This is the body-side half of a small robot's left upper arm; it holds two geared motors together with an outer half. 3,000 a year.

Datum: shoulder roll axis on the arm's centreline; x down the arm, y back, z outward. The halves part at z = 0.

- Shoulder motor: axis along y, flanks at z = ±11, body from x = −11 to 29 and y = −15.5 to 17. Its inner flank has screw holes at x = 11 and 20, y = −12.6, z = −10.9. Its 17 mm horn ends at y = −20, and an axle with a 6.2 mm collar stands on its back.
- Elbow motor: axis along z at x = 73, body from x = 44 to 84, 22 mm wide, face at z = −15.5 with screw holes at x = 47, y = ±8. Its 17 mm horn faces inward.
- The outer half's bosses, 5 mm across, end at z = 4: (−14.8, 0) and (36.5, ±7).
- Yoke cheeks pass at y = ±20 by the shoulder, the forearm's cheek at z = −20 by the elbow. The yoke's bridge is 22 mm inward of the datum while the arm hangs; from there the arm swings outward by up to 120°.
- A three-core lead enters from the bridge, to a socket in the shoulder motor's inner flank at x = 1, y = 9.8. Another leaves the elbow motor for the forearm, through the front of the arm's end near x = 79, z = 0.
- Either motor stalls at 2.1 N m, and the robot falls over at times.

The shell is the arm's structure, so both motors must sit in it without play. It is moulded in PC-ABS, which is tough enough for falls, with 1.8 mm walls.

Cross ribs 1.1 mm thick nip each motor near both ends of its case, by 0.02 mm a side. Two screws per motor then draw it down: into the elbow motor's face, and into the flank of the shoulder motor, which lies on its side. Three more screws hold the outer half. All seven go in from the body side, through tubes in the shell, so the outside of the arm stays clean.

Along its axis the shoulder motor is held too: its back lies against the shell's wall at y = 17, and the ribs at its horn end stand at y = −15.48, so that they nip its face by 0.02 mm. With ribs at y = −15.6, 0.1 mm short of the face, only the friction of the screwed joint would keep it from shifting in a fall or a stall. The outer half's designer is asked to bring its ribs in by the same 0.12 mm, from y = −15.6 to −15.48.

The inner face is flat at z = −19, 1 mm clear of the forearm's cheek. At the shoulder the arm is 38 mm wide between the yoke's cheeks and ends in a barrel round the roll axis, so it turns past the bridge. At the elbow it narrows to 34 mm with a round end.

A window near the shoulder lets the lead in, and a 20.4 mm opening clears the elbow's horn.

The part in build123d (millimetres):

```python
"""Left inner upper arm."""

import functools
import math
from bisect import bisect
from itertools import accumulate
from build123d import *

UPPER_ARM = 73
WALL = 1.8
DRAFT = 0.7
RIB = 1.1
PLAY = 0.05
BOSS_D = 5
PILOT_D = 1.8
CLEAR_D = 2.4
WELL_D = 7.4
WELL_BORE = 4.7
WELL_FLOOR = 1.5
RIB_TIP, NIP, POCKET_LEAD_IN = 6, 0.02, 0.5  # ribs end so far from the parting, and nip a motor by so much a side
FAR = 70  # beyond the shell, across and in height
SERVO_NOSE, SERVO_TAIL, SERVO_W, SERVO_CORNER = 11, 29, 22, 3
SERVO_BACK = -17
SERVO_SEAM = -13
DECK = 2.2
SERVO_TOP = 15.5
HORN_FACE = 20
CASE_DRAFT = 0.6
CAST_DRAFT = 1
GATE_ROOM = 0.15
CASE_SCREWS = [(x, y) for x in (SERVO_CORNER - SERVO_NOSE, SERVO_TAIL - SERVO_CORNER) for y in (SERVO_CORNER - SERVO_W / 2, SERVO_W / 2 - SERVO_CORNER)]
MOUNT_SCREWS = CASE_SCREWS[2:]
SIDE_SCREWS = (11, 20)
SIDE_SCREW_Z = 12.6
SIDE_FACE = 10.9
LEAD_IN = 0.3
CORE = 19
NOSE = 17
HORN_GAP_D = 20.4
PIN_GAP_D = 7
ARM_ROWS = [(-21, -24, 24, -21, 21, 3.5, 0), (6, -24, 24, -21, 21, 3.5, 0), (26, -21.5, 21.5, -21, 21, 3, 0), (51, -21.5, 21.5, -21, 21, 3, 0), (67, -23, 23, -23, 23, 4, 0), (93, -23, 23, -23, 23, 4, 0)]
ARM_EDGE = [(-26, CORE), (22, CORE, 8), (30, 24, 6), (48, 24, 6), (60, NOSE, 12), (UPPER_ARM + NOSE, NOSE, NOSE - 0.5)]
ARM_SCREWS, ARM_RIBS, ARM_MEET = [(-14.8, 0), (36.5, -7), (36.5, 7)], (-7, 9, 24, 48, 63, 80), 4
SHOULDER_R = 21


def section(x, y0, y1, z0, z1, n, mid, slope, side):
    """The outline across X at x: y0 to y1 wide at height mid, z0 to z1 high. n: 2 an ellipse, 3 full, 6 nearly square; (above, below) if they differ. Both halves lean in from mid by slope, the draft."""
    y, half, edges = (y0 + y1) / 2, (y1 - y0) / 2, []
    for high, power in zip((z1 - mid, z0 - mid), n if isinstance(n, tuple) else (n, n)):
        if abs(high) < 1e-6:
            edges.append(Edge.make_line((x, y1, mid), (x, y0, mid)))
            continue
        lean = min(slope * abs(high), 0.6 * half)
        turns = [k * math.pi / 400 for k in range(401)]
        rise = [abs(math.sin(t)) ** (2 / power) if 0 < k < 400 else 0 for k, t in enumerate(turns)]
        fine = [Vector(x, y + (half - lean * r) * math.copysign(abs(math.cos(t)) ** (2 / power), math.cos(t)), mid + high * r) for t, r in zip(turns, rise)]
        run = [0, *accumulate((b - a).length for a, b in zip(fine, fine[1:]))]
        spots = [(bisect(run, s := run[-1] * k / 12) - 1, s) for k in range(1, 12)]
        points = [fine[0], *(fine[i] + (fine[i + 1] - fine[i]) * ((s - run[i]) / (run[i + 1] - run[i])) for i, s in spots), fine[-1]]
        ways = [Vector(0, -lean, way * high).normalized() * (run[-1] / 12) for way in (1, -1)]
        edges.append(Edge.make_spline(points, ways, parameters=list(range(13)), scale=False))
    return Wire([edges[side < 0], Edge.make_line((x, y0, mid), (x, y1, mid))] if side else edges)


def rounded(s, depth, how):
    """Rows that close the end s over depth: a "dome", a barrel about "y" or "z" (which narrows at its tip, for draft), or "flat" with an edge of that radius."""
    x, y0, y1, z0, z1, n, mid = s
    y, out = (y0 + y1) / 2, []
    for f in (0.12, 0.2, 0.3, 0.4, 0.5, 0.6, 0.7, 0.8, 0.87, 0.93, 0.97, 0.99, 1):
        fy, fz = {"dome": (f, f), "y": (1, f), "z": (f, 1 - (1 - f) ** 4 * 1.3), "flat": (1, 1)}[how]
        edge = abs(depth) * (1 - f) * (how == "flat")
        out.append((x + depth * (1 - math.sqrt(1 - f * f)), y + (y0 - y) * fy + edge, y + (y1 - y) * fy - edge, mid + (z0 - mid) * fz + edge, mid + (z1 - mid) * fz - edge, n, mid))
    return out


def even(rows):
    """Rows at even steps, on curves that pass through the given ones and never overshoot them: a loft through uneven sections bulges."""
    flat = [(*r[:5], *(r[5] if isinstance(r[5], tuple) else (r[5], r[5])), r[6]) for r in rows]
    steps = [math.hypot(b[0] - a[0], max(abs(v - u) for u, v in zip(a[1:5], b[1:5]))) for a, b in zip(flat, flat[1:])]
    rates = [[(v - u) / h for u, v in zip(a, b)] for a, b, h in zip(flat, flat[1:], steps)]
    slopes = [rates[0], *([2 * p * q / (p + q) if p * q > 0 else 0 for p, q in zip(a, b)] for a, b in zip(rates, rates[1:])), rates[-1]]
    out, count = [], min(max(round(sum(steps) / 8), 18), 26)
    for i in range(count):
        s, k = i * sum(steps) / (count - 1), 0
        while k < len(steps) - 1 and s > steps[k]:
            s, k = s - steps[k], k + 1
        t, h = s / steps[k], steps[k]
        r = [(1 + 2 * t) * (1 - t) ** 2 * a + t * (1 - t) ** 2 * h * p + t * t * (3 - 2 * t) * b + t * t * (t - 1) * h * q for a, b, p, q in zip(flat[k], flat[k + 1], slopes[k], slopes[k + 1])]
        out.append((*r[:5], (r[5], r[6]), r[7]))
    return out


def laid(rows, wall, start, end, past):
    rows = [(*r[:5], r[5] if len(r) > 5 else 2.5, r[6] if len(r) > 6 else (r[3] + r[4]) / 2) for r in rows]
    if wall:
        slope = lambda k, i: (rows[min(k + 1, len(rows) - 1)][i] - rows[max(k - 1, 0)][i]) / (rows[min(k + 1, len(rows) - 1)][0] - rows[max(k - 1, 0)][0])
        rows = [(r[0], *(r[i] + wall * math.hypot(1, slope(k, i)) * (1 if i % 2 else -1) for i in range(1, 5)), *r[5:]) for k, r in enumerate(rows)]
    for way, how in ((1, start), (-1, end)):
        first, rest = (rows[0], rows[1:]) if way > 0 else (rows[-1], rows[-2::-1])
        first = (first[0] + way * (wall if how else -past * bool(wall)), *first[1:])
        rows = ((rounded(first, way * max(how[0] - wall, 1), how[1]) if how else [first]) + rest)[::way]
    return even(rows)


def body(rows, wall=0.0, start=None, end=None, side=0, past=1.0, draft=1.5, at=Plane.XY):
    """A smooth solid along X through rows (x, y0, y1, z0, z1, n, mid); n and mid may be left off; mid = z0 (a flat bottom) is for solid bodies with square or dome ends only.
    start, end: (depth, "dome", "y", "z" or "flat") closes that end inside the first or last x, round or with an edge radius, and the next row lies further in than depth; None cuts it square and leaves it open.
    With wall: the room inside, which runs past an open end. side: 1 or -1 gives only what lies above or below mid; a room then reaches 1 past it, so that a half shell is the one less the other. at: where X, Y and Z lie."""
    rows = [(*r[:6], r[6] - side * bool(wall)) for r in laid(rows, wall, start, end, past)]
    near = [(rows[max(k - 1, 0)], rows[min(k + 1, len(rows) - 1)]) for k in range(len(rows))]
    steep = [min(math.hypot(1, max(abs(b[1] - a[1]), abs(b[2] - a[2])) / (b[0] - a[0])), 4) for a, b in near]
    return Solid.make_loft([at * section(*r, math.tan(math.radians(draft)) * s, side) for r, s in zip(rows, steep)])


X, Y, Z = Vector(1, 0, 0), Vector(0, 1, 0), Vector(0, 0, 1)


def peg(at, d, z0, z1, draft=0.0):
    """A round along Z, d across at z0, that narrows toward z1 by the draft; a negative draft widens it."""
    end = d / 2 - abs(z1 - z0) * math.tan(math.radians(draft))
    plane = Plane((*tuple(at)[:2], z0), (1, 0, 0), (0, 0, 1 if z1 > z0 else -1))
    return Solid.make_cone(d / 2, end, abs(z1 - z0), plane) if draft else Solid.make_cylinder(d / 2, abs(z1 - z0), plane)


def outline(corners, z=0.0, inset=0.0):
    """A closed line at height z through corners (x, y) or (x, y, radius), set in by inset."""
    points = [Vector(c[0], c[1], z) for c in corners]
    way = math.copysign(1, sum(a.cross(b).Z for a, b in zip(points, points[1:] + points[:1])))
    bends = []
    for k, corner in enumerate(corners):
        into, out = (points[k] - points[k - 1]).normalized(), (points[(k + 1) % len(points)] - points[k]).normalized()
        turn = math.atan2(into.cross(out).Z, into.dot(out))
        tip = points[k] + Vector(0, 0, way).cross(into + out) * inset / (1 + into.dot(out))
        if len(corner) > 2 and corner[2]:
            radius = max(corner[2] - inset * way * math.copysign(1, turn), 0.3)
            reach = radius * math.tan(abs(turn) / 2)
            bends.append((tip - into * reach, tip + (out - into).normalized() * radius * (1 / math.cos(turn / 2) - 1), tip + out * reach))
        else:
            bends.append((tip,))
    edges = []
    for bend, after in zip(bends, bends[1:] + bends[:1]):
        edges += [Edge.make_three_point_arc(*bend)] if len(bend) > 1 else []
        edges.append(Edge.make_line(bend[-1], after[0]))
    return Wire(edges)


def prism(corners, z0, z1, inset=0.0, draft=0.0):
    """The outline drawn from z0 to z1, narrowing that way by the draft."""
    if not draft:
        return Solid.extrude(Face(outline(corners, z0, inset)), (0, 0, z1 - z0))
    lean = abs(z1 - z0) * math.tan(math.radians(draft))
    return Solid.make_loft([outline(corners, z0, inset), outline(corners, z1, inset + lean)], ruled=True)


def oblong(x0, x1, y0, y1, radius=0):
    return [(x0, y0, radius), (x1, y0, radius), (x1, y1, radius), (x0, y1, radius)]


def both_sides(half):
    """A closed outline from the corners of its half at +Y."""
    return half + [(c[0], -c[1], *c[2:]) for c in half[::-1]]


def fused(shapes):
    return Compound(functools.reduce(lambda a, b: Compound(a.fuse(b).solids()), shapes).solids())


def without(shape, tools):
    return functools.reduce(lambda a, b: Compound(a.cut(b).solids()), tools, shape)


def common(a, b):
    return Compound(a.intersect(b).solids())


def rib(x0, x1, y0, y1, tip, root, radius=0):
    """A rib or pocket that widens from tip to root."""
    return prism(oblong(x0, x1, y0, y1, radius), tip, root, draft=-0.5)


def cross_ribs(spots, side, tip=RIB_TIP):
    return [rib(x - RIB / 2, x + RIB / 2, -FAR, FAR, side * tip, side * 30) for x in spots]


def room(inner, features, holes=()):
    """What the core leaves empty: the inner skin less bosses and ribs, which have their own holes and pockets."""
    return without(inner, [without(fused(features), holes)])


def bosses(spots, meet, side):
    return [peg(at, BOSS_D, meet, side * FAR, -DRAFT) for at in spots]


def pilots(spots, meet, side):
    return [peg(at, PILOT_D, meet, side * FAR, DRAFT) for at in spots]


def wells(spots, meet, side):
    """Tubes that bring the screw heads down to the bosses of the other piece."""
    return [peg(at, WELL_D, meet, side * FAR, -1) for at in spots]


def well_ends(spots, meet, side):
    """The part of each well beyond the parting, with a socket that finds the boss."""
    return [peg(at, WELL_D - 0.3, meet - side * 0.8, 0, -DRAFT).cut(peg(at, BOSS_D + 0.15, meet, meet - side, -DRAFT)) for at in spots]


def well_bores(spots, meet, side):
    floor = meet + side * WELL_FLOOR
    return [peg(at, WELL_BORE, floor, side * FAR, -DRAFT).fuse(peg(at, CLEAR_D, floor, meet - side)) for at in spots]


def screw_features(spots, meet, side):
    """Bosses in the outer half of a limb, wells in the inner one: the solids, and the holes in them."""
    return (bosses(spots, meet, side), pilots(spots, meet, side)) if side > 0 else (wells(spots, meet, side), [])


def servo_plan(place, side):
    """The outline and height of the floor of a smart motor's pocket, and the pocket's draft.
    A motor that stands upright is wedged on the taper of its cover; one that lies down is nipped, but for play along its axis."""
    upright = Plane(place).z_dir.Z * side
    ends = 0 if abs(upright) > 0.5 else PLAY + NIP
    box = (place * prism(SERVO_OUTLINE, SERVO_BACK - ends, SERVO_TOP + ends)).bounding_box()
    floor, inset = box.max.Z if side > 0 else box.min.Z, NIP
    if not ends:
        inset += (SERVO_TOP - DECK if upright > 0 else SERVO_SEAM - SERVO_BACK) * math.tan(math.radians(CASE_DRAFT))
    plan = oblong(box.min.X + inset, box.max.X - inset, box.min.Y + inset, box.max.Y - inset, 0 if ends else SERVO_CORNER - 0.6)
    return plan, floor - side * NIP * bool(ends), 0.5 if ends else CASE_DRAFT


def servo_pocket(place, side, mouth=0.0):
    """The pocket itself, with a lead-in at the height of its mouth."""
    plan, floor, draft = servo_plan(place, side)
    throat = mouth + side * POCKET_LEAD_IN
    wide = abs(floor - throat) * math.tan(math.radians(draft))
    rings = [(floor, 0), (throat, -wide), (mouth - side * 0.1, -wide - POCKET_LEAD_IN), (mouth - 2 * side, -wide - POCKET_LEAD_IN - PLAY)]
    return Solid.make_loft([outline(plan, z, inset) for z, inset in rings], ruled=True)


def flank_pocket(place, side, mouth):
    """The pocket of a motor that lies on its side. It follows the tapers of casting and covers, so that a rib nips the case wherever it meets it, also at the horn end. At the back it is 0.1 mm longer than the case, which lies against the shell's wall there."""
    flank, mouth, lean = round(Plane(place).y_dir.Z) * side, abs(mouth - place.position.Z), math.tan(math.radians(0.5))
    heights = [(SERVO_W / 2 - NIP, 0), (mouth + POCKET_LEAD_IN, 0), (mouth - 0.1, POCKET_LEAD_IN), (-RIB_TIP, POCKET_LEAD_IN)]
    steps = [(flank * y, out + (SERVO_W / 2 - SERVO_CORNER - y) * lean) for y, out in heights]
    trough = lambda low, high: [(high + out, y) for y, out in steps] + [(low - out, y) for y, out in steps[::-1]]
    rim = DECK - LEAD_IN  # the gear cover stands proud of the casting
    bands = [(SERVO_SEAM, SERVO_BACK - 1, CASE_DRAFT, 0), (SERVO_SEAM, rim, CAST_DRAFT, GATE_ROOM), (rim, SERVO_TOP + 1, CASE_DRAFT, 0)]
    tapers = fused([prism(trough(NIP - SERVO_NOSE, SERVO_TAIL - short - NIP), z0, z1, draft=draft) for z0, z1, draft, short in bands])
    top = SERVO_TOP - NIP - 2 * PLAY  # the trough is grown by 2 * PLAY all round, and still nips the horn end
    return place * common(tapers, frame((FAR, 0, 0), Z, -X) * prism(trough(SERVO_BACK, top), 0, 2 * FAR, -2 * PLAY))


def side_spots(place):
    """Where a link is screwed to the flank of that motor, and the height of the flank."""
    return [(place * Pos(x, 0, SIDE_SCREW_Z)).position for x in SIDE_SCREWS], place.position.Z - SIDE_FACE


def mount_spots(*servos):
    """Where the inner half of a link is screwed to the gear covers of these motors."""
    return [(place * Pos(*at)).position for place in servos for at in MOUNT_SCREWS]


def horn_gap(place):
    return place * peg((0, 0), HORN_GAP_D, SERVO_TOP - 1, HORN_FACE + 2)


def pin_gap(place):
    return place * peg((0, 0), PIN_GAP_D, SERVO_BACK + 1, -HORN_FACE - 2)


def frame(origin, x_dir, z_dir):
    return Location(Plane(origin, x_dir, z_dir))


SERVO_OUTLINE = oblong(-SERVO_NOSE, SERVO_TAIL, -SERVO_W / 2, SERVO_W / 2, SERVO_CORNER)
SHOULDER_SERVO, ELBOW_SERVO = frame((0, 0, 0), X, -Y), frame((UPPER_ARM, 0, 0), -X, -Z)


def arm_skin(side, wall=0.0):
    """Flat where the cheeks of yoke and forearm pass it."""
    return common(body(ARM_ROWS, wall, start=(SHOULDER_R, "y"), side=side), prism(both_sides(ARM_EDGE), -2 * side, side * (CORE - wall), wall, 0.9))


def arm_notches(side):
    """Openings for the shoulder motor's horn and axle, and the lead's way out at the elbow."""
    return [horn_gap(SHOULDER_SERVO), pin_gap(SHOULDER_SERVO), rib(UPPER_ARM + 3, UPPER_ARM + 20, -20, -4, 3 * side, -side)]


def arm_window():
    """The lead's way in, behind the yoke's bridge."""
    return prism(oblong(-5, 18, -3, 12.5, 3), -CORE + 9, -CORE - 3, draft=-1)


@functools.cache
def make_upper_arm(side):
    """Ribs nip both motors, and the inner half is screwed to each."""
    posts, holes = screw_features(ARM_SCREWS, ARM_MEET, side)
    ribs = [*cross_ribs(ARM_RIBS, side), rib(-FAR, 2 * FAR, -RIB / 2, RIB / 2, RIB_TIP * side, 30 * side)]
    pockets = [servo_pocket(ELBOW_SERVO, side, side * RIB_TIP)] + [rib(6, 27, 7, 12, side * 15.4, 0)] * (side > 0)  # and the lead's way
    roll_pocket, mounts, (roll_mounts, flank) = flank_pocket(SHOULDER_SERVO, side, side * RIB_TIP), mount_spots(ELBOW_SERVO), side_spots(SHOULDER_SERVO)
    posts += (wells(mounts, -SERVO_TOP, side) + wells(roll_mounts, flank + 0.3, side)) * (side < 0)
    with BuildPart() as arm:
        add(arm_skin(side))
        add(room(arm_skin(side, WALL), [*posts, without(fused(ribs), pockets)], [*holes, roll_pocket]), mode=Mode.SUBTRACT)
        add([*arm_notches(side), (pin_gap if side > 0 else horn_gap)(ELBOW_SERVO)], mode=Mode.SUBTRACT)
        if side < 0:
            add([without(end, [roll_pocket]) for end in well_ends(ARM_SCREWS, ARM_MEET, side)])
            add([*well_bores(ARM_SCREWS, ARM_MEET, side), *well_bores(mounts, -SERVO_TOP, side), *well_bores(roll_mounts, flank, side), arm_window()], mode=Mode.SUBTRACT)
    return arm.part


result = make_upper_arm(-1)
```
